The carriage of a linear motor axis (300 a year) lies on four 34 mm wide guide blocks; from the middle of that plane (x across, y along, z up, mm) they sit at (±72, ±95), M4 on 26 × 26. Below hangs a 79 wide coil, M4 at x ±18, y −88.5 to 55.5, pitch 48, pulled down with 1,820 N; a 12 wide sensor post takes M4 at x 48, y −92 and −78. A 15 kg load bolts on at z 28: M6 at x ±103.5, y ±44 and ±132, 5 mm dowels at (−103.5, ±88). A fixed cover, 192 wide, lies above at z 24, with ribs down to z 20.5 at x 0 and beyond ±78; side slots are open from z −2 to 14. The base under the slots and the end plates, which the wings pass, are 194 wide. Buffers, 25 across at z 4.5, strike at y −134 and 152 with 8 kN; a connector bracket takes M4 at (104, 152), z 14.5 and 23.5; three cables, up to 7.2 thick, leave towards +x near y 144. M3 screws from below hold the carriage's earth terminal at (22, 127), cable clips at (−45, 107), (50, −15) and (50, 95), and the channel's cover at x 77.5 and 85, y 133.5; a shipping lock takes M4 at (−24, 152), z 5.

The shape follows from reaching round a fixed cover. A 22 mm deck lies under it, 11.5 mm necks pass through the slots with at least 2 mm of air, and 12 mm wings rise to the load. It is milled from 40 mm stress-relieved 6061 plate, so block and coil faces are cut by one tool in one set-up.

A furrow clears the cover's middle rib and leaves 18 mm of deck. Over the 144 mm between blocks, 200 mm long, that sags 1,820 × 144³ / (48 × 69,000 × 97,200) = 0.017 mm.

A rib underneath gives two of the blocks a reference edge and guides the coil in with 0.25 mm of play. Lugs under the deck's ends meet the lower part of each buffer's face. The wings run 18 mm past the deck at the near end, because the load screws at y −132 need metal round them. A groove holds the sensor post in line, and a channel 12.5 mm wide takes the cables out through the wing.

The model, in CadQuery:

```python
"""Carriage. The origin is midway between the four blocks, on the face that lies on them."""

import math
import cadquery as cq

BODY_L, BODY_W, BODY_H = 744, 194, 99
STROKE = 398
OVERTRAVEL = 6
FREE_RUN = STROKE + 2 * OVERTRAVEL
SIDE = BODY_W / 2
CLEAR = {2: 2.4, 3: 3.4, 4: 4.5, 5: 5.5, 6: 6.6, 8: 9}  # clearance holes by thread
CBORE = {3: 6.5, 4: 8, 5: 10, 6: 11, 8: 15}
PITCH = {2: 0.4, 3: 0.5, 4: 0.7, 5: 0.8, 6: 1}
LEAD_IN = 0.3
PLATE_T = 18
END_T = 14
BASE_L = BODY_L - 2 * END_T
RAIL_SEAT = 25
COVER_SIDE = SIDE - 1
LOCK_X, LOCK_H = 24, 58  # hole for the shipping lock's M4 screw
BUFFER_L = 15
BUFFER_SEAT = 5
BUFFER_Y = BASE_L / 2 - BUFFER_L + BUFFER_SEAT
RAIL_X = 72
BLOCK_W = 34
BLOCK_H = 28
BLOCK_HOLES = 26
BLOCK_Y = 95
SCALE_X = 48
CARRIAGE_L, CARRIAGE_W = 304, 219
UNDERSIDE = PLATE_T + RAIL_SEAT + BLOCK_H
RUN_GAP = 1.5  # beside the cover and the base
WING_OUT, WING_IN, SKIRT_IN = CARRIAGE_W / 2, COVER_SIDE + RUN_GAP, SIDE + RUN_GAP
WING_TOP, WING_DROP, WING_NOTCH, WING_CHAMFER = BODY_H - UNDERSIDE, 7, 30, 0.5
WING_X, LOAD_PITCH, LOAD_THREAD = (WING_IN + WING_OUT) / 2, 88, 12
LOAD_DOWEL, LOAD_DOWEL_DEEP = 5, 8
DECK_T, DECK_X, NECK_T, LOCK_THREAD = 22, 76, 11.5, 8  # all screws from above seat at the necks' level
DECK_L, DECK_R = 2 * BUFFER_Y - FREE_RUN, 6.5  # at the near end the wings outreach the deck, and pass beside the end plate
DECK_END = CARRIAGE_L / 2 - DECK_L
STRIKER_W, STRIKER_L = 25, 10  # a lug under each end of the deck, so that the buffer bears on its whole face
FURROW_W, FURROW_FLOOR = 12, 18  # for the cover's middle rib
CHANNEL_Y, CHANNEL_W, CHANNEL_DEEP, CHANNEL_FROM = 138, 12.5, 10, 18  # cable channel
BAY, BAY_R = (-34, 122, 54, 139.5), 5.5  # the power cable rises into it, so that the housing for Hall sensors on the coil's far end draws out beneath
BOND_HOLE = (22, 127)
DUCT_TAB = 9
DUCT_SCREWS = (77.5, 85)
SMALL_THREAD = 6.5
COIL_Y = -16.5
TRAY_W = 79
TRAY_PLAY = 0.25
BAR_PITCH = 48
BAR_COUNT = 4
COIL_SCREW_X = 18
POWER_X = -33
HEAD_L = 35
POST_W = 12
POST_L = 28
POST_HOLES = 14
GROOVE_W, GROOVE_DEEP = POST_W + 0.1, 2.5  # in the carriage; it sets the post in line with the guides
HEAD_Y = DECK_END + HEAD_L / 2  # flush with the deck's end, where a feeler reaches its gap and its set-up light shows
POST_Y = (HEAD_L + POST_L) / 2
ENCODER_X = 42.5
POWER_CLIP_Y, POWER_CLIP_REACH, ENCODER_CLIP_YS, SIGNAL_CLIP_REACH = 107, 12, (-15, 95), 7.5
ARM_SCREWS = (14.5, 23.5)
ARM_THREAD = 11.5
ARM_X = (WING_OUT + SKIRT_IN) / 2


def row(count, pitch):
    """Evenly spaced places about zero."""
    return [(i - (count - 1) / 2) * pitch for i in range(count)]


def both(value):
    return (-value, value)


BLOCKS = [(x, y) for x in both(RAIL_X) for y in both(BLOCK_Y)]
BLOCK_PATTERN = [(x, y) for x in both(BLOCK_HOLES / 2) for y in both(BLOCK_HOLES / 2)]
BLOCK_SCREWS = [(x + u, y + v) for x, y in BLOCKS for u, v in BLOCK_PATTERN]
TRAY_HOLES = [(x, y) for x in both(COIL_SCREW_X) for y in row(BAR_COUNT, BAR_PITCH)]
COIL_SCREWS = [(x, COIL_Y + y) for x, y in TRAY_HOLES]
POST_SCREWS = [(SCALE_X, HEAD_Y + POST_Y + y) for y in both(POST_HOLES / 2)]
DECK_SCREWS = [(x, y) for x, y in BLOCK_SCREWS + COIL_SCREWS + POST_SCREWS if abs(x) < DECK_X]
NECK_SCREWS = [(x, y) for x, y in BLOCK_SCREWS if abs(x) > DECK_X]
STRIKERS = [(0, DECK_END + DECK_L / 2 + y) for y in both((DECK_L - STRIKER_L) / 2)]
LOAD_HOLES = [(x, y) for x in both(WING_X) for y in row(4, LOAD_PITCH)]
LOAD_DOWELS = [(-WING_X, y) for y in both(LOAD_PITCH)]
LOCK_HOLE = (-LOCK_X, CARRIAGE_L / 2, PLATE_T + LOCK_H - UNDERSIDE)
DUCT_HOLES = [(x, CHANNEL_Y - DUCT_TAB / 2) for x in DUCT_SCREWS]
RIB_IN, RIB_OUT = -TRAY_W / 2 - TRAY_PLAY, -RAIL_X + BLOCK_W / 2
POWER_CLIP_HOLE = (POWER_X - POWER_CLIP_REACH, POWER_CLIP_Y)
ENCODER_CLIP_HOLES = [(ENCODER_X + SIGNAL_CLIP_REACH, y) for y in ENCODER_CLIP_YS]


def mirrored(half):
    return half + [(-x, y) for x, y in reversed(half)]


END_ROOM = (-SKIRT_IN, -CARRIAGE_L / 2 - 2 * DECK_R, SKIRT_IN, DECK_END)
HEAD_GROOVE = (SCALE_X - GROOVE_W / 2, DECK_END - GROOVE_W, SCALE_X + GROOVE_W / 2, DECK_END + HEAD_L + POST_L + GROOVE_W)


def rounded_block(x0, y0, x1, y1, r, bottom, top):
    """A block between two corners and two levels, its upright edges rounded."""
    return (
        cq.Workplane("XY", origin=((x0 + x1) / 2, (y0 + y1) / 2, bottom))
        .rect(x1 - x0, y1 - y0)
        .extrude(top - bottom)
        .edges("|Z")
        .fillet(r)
    )


def drill_depth(thread, depth):
    return depth + 3 * PITCH[thread]


def blind_hole(d, depth, core, core_depth, lead_in=0):
    """A drilled hole under z = 0, opened to d down to depth, with the drill's point."""
    r, c = d / 2, core / 2
    mouth = [(r + lead_in, 0), (r, -lead_in)] if lead_in else [(r, 0)]
    tip = (0, -core_depth - c / math.tan(math.radians(70)))
    return (
        cq.Workplane("XZ")
        .polyline([(0, 0), *mouth, (r, -depth), (c, -depth), (c, -core_depth), tip])
        .close()
        .revolve(360, (0, 0, 0), (0, 1, 0))
        .val()
    )


def tapped(thread, depth):
    return blind_hole(thread, depth, thread - PITCH[thread], drill_depth(thread, depth))


def reamed(d, depth):
    return blind_hole(d, depth, round(d - 0.2, 1), depth + 1, LEAD_IN)


def facing(origin, normal):
    """The place of a hole or screw whose axis leaves a face along normal."""
    return cq.Location(cq.Plane(origin, normal=normal))


def at(hole, places):
    """Copies of a hole, to be cut from the part."""
    return cq.Workplane("XY").newObject([hole.moved(place) for place in places])


UP = (0, 0, 1)
DOWN = (0, 0, -1)
FAR = (0, 1, 0)

half = [(SKIRT_IN, 0), (SKIRT_IN, -WING_DROP), (WING_OUT, -WING_DROP), (WING_OUT, WING_TOP),
        (WING_IN, WING_TOP), (WING_IN, NECK_T), (DECK_X, NECK_T), (DECK_X, DECK_T),
        (FURROW_W / 2, DECK_T), (FURROW_W / 2, FURROW_FLOOR)]
carriage = cq.Workplane("XZ").polyline(mirrored(half)).close().extrude(CARRIAGE_L / 2, both=True)

# reference edge for two blocks and the coil
rib = (
    cq.Workplane("XZ")
    .center((RIB_OUT + RIB_IN) / 2, -WING_DROP / 2)
    .rect(RIB_IN - RIB_OUT, WING_DROP)
    .extrude(CARRIAGE_L / 2, both=True)
)
notches = (
    cq.Workplane("XY", origin=(0, 0, NECK_T))
    .pushPoints([(x, 0) for x in both(WING_X)])
    .box(WING_OUT - WING_IN, WING_NOTCH, WING_TOP, centered=(True, True, False))
)
carriage = carriage.union(rib).cut(notches).edges(">Z").chamfer(WING_CHAMFER)
carriage = carriage.cut(rounded_block(*END_ROOM, DECK_R, -WING_TOP, WING_TOP))

strikers = (
    cq.Workplane("XY", origin=(0, 0, -WING_DROP))
    .pushPoints(STRIKERS)
    .box(STRIKER_W, STRIKER_L, WING_DROP, centered=(True, True, False))
)
head_groove = (
    cq.Workplane("XY")
    .center(SCALE_X, (HEAD_GROOVE[1] + HEAD_GROOVE[3]) / 2)
    .slot2D(HEAD_GROOVE[3] - HEAD_GROOVE[1], GROOVE_W, 90)
    .extrude(GROOVE_DEEP)
)
channel = (
    cq.Workplane("XY", origin=(0, 0, -WING_DROP))
    .center(WING_X, CHANNEL_Y + CHANNEL_W / 2)
    .slot2D(2 * (WING_X - CHANNEL_FROM), CHANNEL_W)
    .extrude(WING_DROP + CHANNEL_DEEP)
)
carriage = (
    carriage.union(strikers)
    .cut(head_groove)
    .cut(channel)
    .cut(rounded_block(*BAY, BAY_R, 0, CHANNEL_DEEP))
)

carriage = (
    carriage.copyWorkplane(cq.Workplane("XY", origin=(0, 0, DECK_T)))
    .pushPoints(DECK_SCREWS)
    .cboreHole(CLEAR[4], CBORE[4], DECK_T - NECK_T)
)
carriage = (
    carriage.copyWorkplane(cq.Workplane("XY", origin=(0, 0, NECK_T)))
    .pushPoints(NECK_SCREWS)
    .hole(CLEAR[4])
)

small_holes = [facing((x, y, 0), DOWN) for x, y in DUCT_HOLES + ENCODER_CLIP_HOLES]
small_holes += [facing((*POWER_CLIP_HOLE, -WING_DROP), DOWN), facing((*BOND_HOLE, CHANNEL_DEEP), DOWN)]
carriage = (
    carriage.cut(at(tapped(6, LOAD_THREAD), [facing((x, y, WING_TOP), UP) for x, y in LOAD_HOLES]))
    .cut(at(reamed(LOAD_DOWEL, LOAD_DOWEL_DEEP), [facing((x, y, WING_TOP), UP) for x, y in LOAD_DOWELS]))
    .cut(at(tapped(3, SMALL_THREAD), small_holes))
    .cut(at(tapped(4, ARM_THREAD), [facing((ARM_X, CARRIAGE_L / 2, z), FAR) for z in ARM_SCREWS]))
    .cut(at(tapped(4, LOCK_THREAD), [facing(LOCK_HOLE, FAR)]))
)

result = carriage
```
